A large plastic hood hinges at its tail. Inside it runs a welded steel frame, and I need that frame's rear member, which takes the hinges. One per hood; 200 hoods a year.

From the middle of the machine at floor level, y rearward, z up: the frame's side members have their inner faces at x ±297.5, and their mid-height is z 714.5. The hood's tail wall, 3.35 mm thick, has its inner face at y 524 and leans forward by 1.2 degrees. The member lies against it. Keep ahead of that to y 491 and down to z 695, because a tank strap and its screws are there.

Two hinges sit outside the wall. Their M5 screws come through at x ±100 and ±140, z 714.5. Each hinge can load the member with 250 N in any direction. You can't get a spanner inside once the frame is bonded in.

Plastic alone would crack round four small screws. This member backs the wall, so that each hinge clamps the plastic between its own leaf and steel.

It is a 25 × 25 × 2 mm square tube, 595 mm long, sawn to fit between the side members. A closed tube resists the pull from any direction and stays 6.4 mm clear of the strap and its screws. Since no nut can be held behind it, one wall has four 7 mm holes for M5 blind rivet nuts, at 100 and 140 mm either side of its middle.

The hinges stand 177 mm from the welded ends. With free ends, 250 N would bend the tube by 44 N m, about 45 MPa at a drilled section, so S235 is ample.

The tube is set 1.2° off upright in the welding jig, so that its drilled face lies flat on the leaning wall.

The part in CadQuery (millimetres):

```python
"""Hood rear tube, drawn along z from one end; x is up, and the drilled wall faces y, rearward."""

import cadquery as cq

SIDES = (1, -1)  # left, right

HINGE_X = 120
HOOD_TUBE = 25
HOOD_TUBE_WALL = 2
HOOD_FRAME_X = 307.5
HOOD_SIDE_W = 20
HINGE_SCREWS = (-20, 20)
RIVET_NUTS = {5: (7, 11), 6: (9, 14)}  # hole and length


def tube(length, size, wall):
    """Square tube along z, from 0."""
    inside = size - 2 * wall
    bore = cq.Workplane("XY").rect(inside, inside).extrude(length).edges("|Z").fillet(1)
    return cq.Workplane("XY").rect(size, size).extrude(length).edges("|Z").fillet(wall + 1).cut(bore)


HOOD_SPAN = 2 * HOOD_FRAME_X - HOOD_SIDE_W
length = HOOD_SPAN
spots = [HOOD_SPAN / 2 + s * (HINGE_X + u) for s in SIDES for u in HINGE_SCREWS]
thread = 5
size = HOOD_TUBE
wall = HOOD_TUBE_WALL

hole = RIVET_NUTS[thread][0]
drills = (
    cq.Workplane(cq.Plane(origin=(0, size / 2, 0), xDir=(0, 0, 1), normal=(0, 1, 0)))
    .pushPoints([(z, 0) for z in spots])
    .circle(hole / 2)
    .extrude(-(wall + 1))
)

result = tube(length, size, wall).cut(drills)
```
